A small unmanned jet aircraft has a tail cone that comes off for engine work. This part joins it to the centre shell and ties that shell to the engine frame. Stations are mm aft of the nose tip, radii are from the body axis, angles from the top.

- Shell: inside radius 85.1 at station 777 and 84.4 at 785, where it ends. It slides on from behind, and its length may vary by a few tenths.
- Tail cone: its rim covers stations 785 to 799, inside radius 82.4 falling to 81.1. Four M3 countersunk screws come through it at station 792, at −10, 10, 170 and 190 degrees.
- Engine frame: rear face at 777, with M3 threads at radius 76, at 22, 158, 202 and 338 degrees.
- The engine and its mount pass through: keep a 134 mm circle free.
- Load: a 0.2 kg tail at 22 m/s², about 4 N; the lugs also hold the shell with its hatches, about 0.3 kg more, so they carry about 11 N; and repeated screwing.
- 50 a year.

The loads are small. The difficulty is two tapered seats, eight screw places and a shell of uncertain length. Sintered nylon gives all of that in one piece without tooling, where a machined ring would be mostly chips.

The front 8 mm follows the shell's inside with a 0.6 mm glue gap. The ring is bonded in while the shell is pushed home, so the glue takes up the length error and the four lugs lie flat on the engine frame. The lugs are 10 mm wide and 3 mm thick, with 3.4 mm holes.

At station 785 the outside steps in to take the tail cone with 0.6 mm of play, and a 0.4 mm lead helps the cone on. The wall is 1.6 mm there and about 3.6 mm under the shell. A 1.6 mm wall can't hold a thread that is used often, so 9 mm bosses with 4 mm holes take melted-in M3 inserts.

The parts themselves set both gaps. Shell, ring and tail cone are all sintered, and each strays by up to 0.3 mm on this radius. Two of them can so take up 0.6 mm. With a gap of 0.2 mm they would overlap by 0.4 mm, which on a taper of about 0.09 mm per mm stops the shell or the cone over 4 mm short of home. Where both stray the other way, a gap grows to 1.2 mm, so the glue is a thickened epoxy that stays in it. The tail screws draw the cone's rim in onto the ring, which leaves a step of about 0.6 mm in the skin beside them.

CAD program (build123d, mm):

```python
"""Joint ring. Bonded into the centre shell while that is pushed home, so that its lugs lie on the engine frame."""

import math
from bisect import bisect
from functools import cache
from build123d import *

CUT = Mode.SUBTRACT
BOND = 0.6  # glue line in the shell: each print strays by 0.3 on this radius
SLIP = 0.6  # play of the tail cone, for the same reason
LEAD = 0.4  # lead-in chamfer
M3_CLEAR = 3.4
INSERT_D, INSERT_L = 4, 4
HULL = ((74.5, 177), (78, 184), (82, 200), (86.5, 231), (91.5, 291), (94.5, 352), (96.5, 428), (97, 490), (96.5, 550),
        (94, 642), (91, 708), (87, 769), (80, 840), (72.5, 894), (65, 930), (59, 950), (53, 963), (46, 970))
SKIN = 1.2
TAIL_SEAM = 785  # the tail cone comes off for the engine
TAIL_LAP, TAIL_RIM = 14, 3.2
TAIL_SCREWS = (-10, 10, 170, 190)  # degrees from the top, flush
SHELL_SCREWS, SHELL_SCREW_R = (22, 158, 202, 338), 76  # the centre shell is a sleeve that slides off aft
SHEET = 3
FRAME_4 = 775
FRAME_4_T = 2
FRAME_4_END = FRAME_4 + FRAME_4_T
UPWARD = Rot(-90, 0, 0)


def rod(d, z0, z1, mode=Mode.ADD):
    """A cylinder along Z at each current location."""
    with Locations((0, 0, (z0 + z1) / 2)):
        Cylinder(d / 2, abs(z1 - z0), mode=mode)


def block(x, y, z, mode=Mode.ADD):
    """A box between three pairs of coordinates; one number is a width about zero."""
    spans = [s if isinstance(s, tuple) else (-s / 2, s / 2) for s in (x, y, z)]
    with Locations(tuple(sum(s) / 2 for s in spans)):
        Box(*(abs(s[1] - s[0]) for s in spans), mode=mode)


def profile(*outline, on=Plane.XZ):
    """A closed sketch: points are joined by lines, and a list of points is a spline."""
    runs = [part if isinstance(part, list) else [part] for part in outline]
    with BuildSketch(on) as sketch:
        with BuildLine():
            for run, following in zip(runs, runs[1:] + runs[:1]):
                if len(run) > 1:
                    Spline(*run)
                if math.dist(run[-1], following[0]) > 1e-6:
                    Line(run[-1], following[0])
        make_face()
    return sketch.sketch


def turned(*outline, mode=Mode.ADD):
    """Revolves a (radius, z) outline about Z."""
    return revolve(profile(*outline), Axis.Z, mode=mode)


def radial(angle, r, z):
    """A place at that angle from the top, whose +Z points outward."""
    return Rot(0, 0, angle) * Pos(0, r, z) * UPWARD


@cache
def sampled(line):
    curve = Edge.make_spline([Vector(r, z) for r, z in line])
    return [(curve.position_at(k / 1000), curve.tangent_at(k / 1000)) for k in range(1001)]


def radius(line, z, inset=0.0):
    """The radius of an outer line at station z, or of a surface that far inside it."""
    table = sampled(line)
    k = min(max(bisect(table, z, key=lambda row: row[0].Y), 1), len(table) - 1)
    (a, way), (b, _) = table[k - 1], table[k]
    return a.X + (b.X - a.X) * (z - a.Y) / (b.Y - a.Y) - inset / way.Y


TAIL_SCREW_AT = TAIL_SEAM + TAIL_LAP / 2
TAIL_INSERT_R = radius(HULL, TAIL_SCREW_AT + 2, TAIL_RIM + SLIP) - 0.1

start, end = FRAME_4_END, TAIL_SEAM + TAIL_LAP
seat = lambda z, inset=0: (radius(HULL, z, TAIL_RIM + SLIP + inset), z)
with BuildPart() as part:
    turned((radius(HULL, start, SKIN + BOND), start), (radius(HULL, TAIL_SEAM, SKIN + BOND), TAIL_SEAM), seat(TAIL_SEAM),
           seat(end - 1), seat(end, LEAD), seat(end, 1.6), seat(start, 1.6))
    with Locations(*[radial(a, TAIL_INSERT_R, TAIL_SCREW_AT) for a in TAIL_SCREWS]):
        rod(9, -INSERT_L - 1.5, -0.5)
        rod(INSERT_D, -INSERT_L - 2, 1, CUT)
    with Locations(*[Rot(0, 0, a) * Pos(0, SHELL_SCREW_R) for a in SHELL_SCREWS]):
        block(10, (-5, 6.5), (start, start + SHEET))
        rod(M3_CLEAR, start, start + SHEET, CUT)

result = part.part
```
